Two live brush terminals must be held firmly, and insulated from the 1 mm steel plate that closes a small motor. Distances run forward from the plate's front face, inside a housing of 32.1 mm bore. Each terminal has a 2 × 0.5 mm blade that passes rearward through a 4.4 mm hole at x, y = 0, ±12 mm, and a flat head 3.2 mm high that starts at 0.9 mm and carries a sprung brush pressing with about 0.2 N. Once the blade is in, a lug is turned out of each of its edges, down onto this part, 1.5 mm behind the plate's front face. The plate also has 2.2 mm holes at ±12, 0 mm for locating this part. An 8 mm disc on the rotor passes through the centre during assembly. M2 screw tips reach 0.7 mm forward at 8.5 mm radius, 120° and 300°, and pins that hold the brushes open for the rotor pass through the plate's 2 mm holes at 7, -2.2 and -7, 2.2 mm. A wire spring ends at 3.6 mm near the housing wall. It runs hot at 24 V and must meet UL 94 V-0; 50,000 a year.

Heat and live metal lead to V-0 nylon with 30% glass, injection moulded.

- A 0.9 mm floor supports the terminals' heads. A rim 0.9 mm thick and 3 mm deep stiffens it and stays 0.6 mm short of the wire spring. The 31.6 mm outside clears the housing by 0.25 mm.
- Bosses of 4 mm pass through the plate and stand 0.5 mm behind it, so each blade is insulated all the way through.
- Blade slots are 0.46 mm wide for 0.5 mm metal, a light press. Hot nylon relaxes, so it is the blade's two lugs, turned down onto the boss's end, that keep it from pulling out forward. Posts 1.6 mm high wrap three sides of the blade and resist the brush's push.
- Two 2 mm pegs locate the base. Their ends are formed by heat into 3.2 mm heads behind the plate.
- The 9 mm centre hole passes the rotor's disc. Holes of 2.4 and 2 mm admit the screws and pins. The pegs' play can set the 2 mm holes 0.1 mm off the plate's, so the pins should be 1.8 mm thick.

CAD program (FreeCAD, mm):

```python
"""Brush base. z = 0 is the plate's front face and +z runs rearward, so forward distances are negative; grommets and pegs pass through the plate."""

import math

import FreeCAD as App
import Part
from FreeCAD import Vector

LEAD_IN = 0.3
ROOT_RADIUS = 0.3
PLATE_T = 1
HOLDER_R, HOLDER_T, HOLDER_RIM, HOLDER_HOLE = 15.8, 0.9, 3, 9
PEG_D = 2
PEG_X = 12
PEG_HEAD_D = 3.2
PEG_HEAD_T = 0.6
GROMMET_D = 4
GROMMET_HEIGHT = 1.5
POST_WALL = 1
POST_HEIGHT = 1.6
TERMINAL_Y = 12
TERMINAL_T = 0.5
BLADE_WIDTH = 2
BLADE_GRIP = 0.04
LEAF_X = 7
SPREADER_D = 2
SPREADER_AT = (LEAF_X, -2.2)
SCREW_HOLE = 2.4
SCREW_R = 8.5
SCREW_ANGLE = 120


def holder():
    """The plate and its rim, turned from one profile with the lead-in and the root radius."""
    rim_inner = HOLDER_R - HOLDER_T
    root_x, root_z = rim_inner - ROOT_RADIUS, -HOLDER_T - ROOT_RADIUS
    diagonal = ROOT_RADIUS * math.sqrt(0.5)
    root_start = Vector(rim_inner, 0, root_z)
    root_end = Vector(root_x, 0, -HOLDER_T)
    outline = Part.makePolygon([
        root_end,
        Vector(HOLDER_HOLE / 2, 0, -HOLDER_T),
        Vector(HOLDER_HOLE / 2, 0, 0),
        Vector(HOLDER_R, 0, 0),
        Vector(HOLDER_R, 0, -HOLDER_RIM + LEAD_IN),
        Vector(HOLDER_R - LEAD_IN, 0, -HOLDER_RIM),
        Vector(rim_inner, 0, -HOLDER_RIM),
        root_start,
    ])
    root = Part.Arc(root_start, Vector(root_x + diagonal, 0, root_z + diagonal), root_end).toShape()
    profile = Part.Face(Part.Wire(outline.Edges + [root]))
    return profile.revolve(Vector(0, 0, 0), Vector(0, 0, 1), 360)


def both_sides(shape):
    """The shape and its copy half a turn around the axis."""
    return [shape, shape.rotated(Vector(0, 0, 0), Vector(0, 0, 1), 180)]


staked = True

screw_angle = math.radians(SCREW_ANGLE)
screw_hole = Part.makeCylinder(
    SCREW_HOLE / 2, HOLDER_T,
    Vector(SCREW_R * math.cos(screw_angle), SCREW_R * math.sin(screw_angle), -HOLDER_T))

grommet = Part.makeCylinder(GROMMET_D / 2, GROMMET_HEIGHT, Vector(0, TERMINAL_Y, 0))

post_width = BLADE_WIDTH + POST_WALL
post_depth = TERMINAL_T + 2 * POST_WALL
post_length = HOLDER_T + POST_HEIGHT
post = Part.makeBox(
    post_width, post_depth, post_length,
    Vector(-POST_WALL / 2 - post_width / 2, TERMINAL_Y - post_depth / 2, -post_length))

slot_t = TERMINAL_T - BLADE_GRIP
slot = Part.makeBox(
    BLADE_WIDTH, slot_t, 2 * HOLDER_RIM,
    Vector(-BLADE_WIDTH / 2, TERMINAL_Y - slot_t / 2, -HOLDER_RIM))

spreader_hole = Part.makeCylinder(SPREADER_D / 2, HOLDER_T, Vector(*SPREADER_AT, -HOLDER_T))

peg = Part.makeCylinder(
    PEG_D / 2, PLATE_T + (0 if staked else PEG_HEAD_T * (PEG_HEAD_D / PEG_D) ** 2),
    Vector(PEG_X, 0, 0))
if staked:
    peg = peg.fuse(Part.makeCylinder(PEG_HEAD_D / 2, PEG_HEAD_T, Vector(PEG_X, 0, PLATE_T)))

base = holder().multiFuse(both_sides(grommet) + both_sides(post) + both_sides(peg))
for cutter in both_sides(screw_hole) + both_sides(slot) + both_sides(spreader_hole):
    base = base.cut(cutter)

result = base.removeSplitter()
Part.show(result)
```
